The camera and line laser of a welding robot's seam sensor sit in a box that is open on one side. Close that side against light, fume and spatter, so that a fitter can still get at the optics.

- Box outline, in mm back and down from its upper front corner: (0, 0), (108, 0), (108, 155), (30, 155), (30, 120) with an 8 mm radius, (0, 110).
- The rim is flat and at least 6 mm wide. Other pieces bolt against the front and lower faces, so nothing may stand out past them.
- M3 threads, 7 mm deep, at (5, 5), (103.5, 5), (104, 146) and (6, 104).
- Cooling air can raise the inside to 0.1 bar. The opening is about 11,300 mm².
- The sensor rides on the wrist: keep it light.
- 300 sensors a year.

Air pressure is the only real load: 0.01 MPa × 11,300 mm² = 113 N, or 28 N on each screw. A flat plate will do, laser-cut from 5052 aluminium sheet and painted.

Thickness comes from bowing between the screws. Treated as a strip 98 mm wide on a 141 mm span, a 3 mm plate is stressed to about 14 MPa and bows about 0.3 mm. A 2 mm one would bow over three times as far and open a gap for light. The 3 mm plate weighs about 125 g.

The edge follows the box outline, including the 8 mm inner radius, except at the front and lower faces, where it is set back 0.5 mm. A flush edge would leave no margin there: the 3.4 mm holes let the plate shift 0.2 mm on its M3 screws, and paint and cutting tolerance add to that, so it could stand out and hold off whatever bolts there. Set back, the two edges still cover at least 5.5 mm of the rim. Four 3.4 mm holes let the M3 screws find their threads. The plate has no bends, so it lifts straight off.

The model, in build123d:

```python
"""Sensor lid."""

from build123d import *

CLEAR = {3: 3.4, 4: 4.5, 5: 5.5, 6: 6.6, 8: 9, 10: 11, 12: 13.5}
X, Y, Z = Vector(1, 0, 0), Vector(0, 1, 0), Vector(0, 0, 1)
PLAN = Plane.XY


def frame(at, way):
    return Plane(at, x_dir=Y if abs(way.X) > 0.99 else X - way * way.X, z_dir=way)


SENSOR_FOOT_X = (-108, -30)
SENSOR_FOOT_Z = -155
SENSOR = [(0, 0), (SENSOR_FOOT_X[0], 0), (SENSOR_FOOT_X[0], SENSOR_FOOT_Z), (SENSOR_FOOT_X[1], SENSOR_FOOT_Z), (SENSOR_FOOT_X[1], -120, 8), (0, -110)]
SENSOR_LID_T = 3
SENSOR_LID_SETBACK = 0.5  # from the box's front and lower faces, where other pieces bolt on
SENSOR_LID = [(min(x, -SENSOR_LID_SETBACK), max(z, SENSOR_FOOT_Z + SENSOR_LID_SETBACK), *r) for x, z, *r in SENSOR]
SENSOR_LID_SCREWS = [(-5, -5), (-103.5, -5), (-104, -146), (-6, -104)]


def outline(points):
    """A face through corners (u, v) or (u, v, radius)."""
    face = Face(Wire.make_polygon([p[:2] for p in points]))
    for p in points:
        if len(p) > 2:
            face = face.fillet_2d(p[2], [face.vertices().sort_by_distance((p[0], p[1], 0))[0]])
    return face if face.normal_at().Z > 0 else -face


def slab(plane, face, start, end, top=0, bottom=0):
    """The face extruded between two offsets of the plane, its ends rounded."""
    solid = Solid.extrude(face.moved(Pos(0, 0, min(start, end))), Z * abs(end - start))
    for radius, which in ((top, -1), (bottom, 0)):
        if radius:
            solid = solid.fillet(radius, solid.edges().group_by(Axis.Z)[which])
    return plane.location * solid


def rod(at, way, d, start, end):
    return Solid.make_cylinder(d / 2, end - start, frame(Vector(at) + way * start, way))


def cut(*tools):
    add(list(tools), mode=Mode.SUBTRACT)


with BuildPart() as lid:
    add(slab(PLAN, outline(SENSOR_LID), 0, SENSOR_LID_T))
    cut(*[rod((*p, 0), Z, CLEAR[3], 0, SENSOR_LID_T) for p in SENSOR_LID_SCREWS])

result = lid.part
```
